An upright carries the arm of a massage robot on a cart: from the centre of its foot on a steel base plate, the underside of the arm's 152 mm wide seat plate crosses its centreline 798 mm up, sloping down toward the front at 45°, and at a bending moment of 150 N m the arm's head, 0.9 m out, may move 0.5 mm at most. On its right side two pads for a camera mast are welded 470 and 680 mm up, 5 mm behind the centreline, and two M8 bolts 38 mm apart come 4 mm through each; a cover on its back takes M4 screws 28 mm to either side, 260 and 685 mm up. Leads of 7.5, 6 and 2 mm come down from the seat and must leave at the back 130 mm up through a 25 mm grommet, side covers leave 160 mm of width, and 200 are needed a year.

Stiffness sets the section, not strength. A 101.6 mm square tube with a 4.76 mm wall has a second moment of about 2.8 million mm⁴, so 150 N m tilts its top by 150,000 × 798 / (210,000 × 2.8 million) = 0.2 mrad, or 0.2 mm at the head. A 50 × 4 mm tube would let the head move 2 mm.

Being hollow, it is also the cable duct, with a 25 mm hole at the back for the grommet. S235 welds readily to plate, seat and pads. The tube is sawn square at the foot and mitred at 45° at the top, so the seat plate lies on the cut without a wedge.

The wall gives the cover's four M4 screws nearly seven threads, so they need no nuts inside a closed tube. Behind the mast pads, 10 mm holes let the bolts' ends through. The tube is powder-coated together with the welded frame.

CAD program (CadQuery, mm):

```python
"""Column. Carries the arm, and leads its harness down to the hole in its back"""

import math
import cadquery as cq

SHOULDER = cq.Vector(-335, 0, 1050)
SEAT_ANGLE = 45
SEAT_TO_SHOULDER = 96
PLATE_TOP = 150
COLUMN_X, COLUMN_W, COLUMN_WALL, COLUMN_R = -283, 101.6, 4.76, 8
SEAT_T = 12.7
ARM_CABLE_D = 25
HOOD_Z = 857
MAST_CLAMP_Z = (620, 830)
MAST_PAD_X = -278
MAST_BOLT_PITCH = 38
SIDES = (-1, 1)


def sin(a):
    return math.sin(math.radians(a))


def cos(a):
    return math.cos(math.radians(a))


def tan(a):
    return math.tan(math.radians(a))


def rising(a):
    return cq.Vector(-cos(a), 0, sin(a))


def box_section(w, h, wall, r, length):
    outer = cq.Workplane("XY").rect(w, h).extrude(length).edges("|Z").fillet(r)
    inner = cq.Workplane("XY").rect(w - 2 * wall, h - 2 * wall).extrude(length).edges("|Z").fillet(r - wall)
    return outer.cut(inner)


SEAT_UNDER = SHOULDER - rising(SEAT_ANGLE) * (SEAT_TO_SHOULDER + SEAT_T)
COLUMN_H = SEAT_UNDER.z + (COLUMN_X - SEAT_UNDER.x) / tan(SEAT_ANGLE) - PLATE_TOP
COVER_SCREWS = [(side * 28, z - PLATE_TOP) for z in (410, HOOD_Z - 22) for side in SIDES]
PAD_BOLTS = [(MAST_PAD_X - COLUMN_X + side * MAST_BOLT_PITCH / 2, z - PLATE_TOP) for z in MAST_CLAMP_Z for side in SIDES]
COLUMN_PORT = (0, 280 - PLATE_TOP)

column = box_section(COLUMN_W, COLUMN_W, COLUMN_WALL, COLUMN_R, COLUMN_H + COLUMN_W)

# Slanted top, under the seat
rise = COLUMN_W / tan(SEAT_ANGLE)
above_seat = (
    cq.Workplane("XZ")
    .polyline([(-COLUMN_W, COLUMN_H - rise), (COLUMN_W, COLUMN_H + rise), (-COLUMN_W, COLUMN_H + rise)])
    .close()
    .extrude(COLUMN_W, both=True)
)

# Holes through the back wall: M4 cover screws and the cable port
back = cq.Workplane("YZ", origin=(COLUMN_W / 2, 0, 0))
cover_screws = back.pushPoints(COVER_SCREWS).circle(4 / 2).extrude(-2 * COLUMN_WALL)
port = back.pushPoints([COLUMN_PORT]).circle(ARM_CABLE_D / 2).extrude(-2 * COLUMN_WALL)

# Holes through the side wall for the mast pads
pad_bolts = (
    cq.Workplane("XZ", origin=(0, COLUMN_W / 2, 0))
    .pushPoints(PAD_BOLTS)
    .circle(10 / 2)
    .extrude(2 * COLUMN_WALL)
)

result = column.cut(above_seat).cut(cover_screws).cut(port).cut(pad_bolts)
```
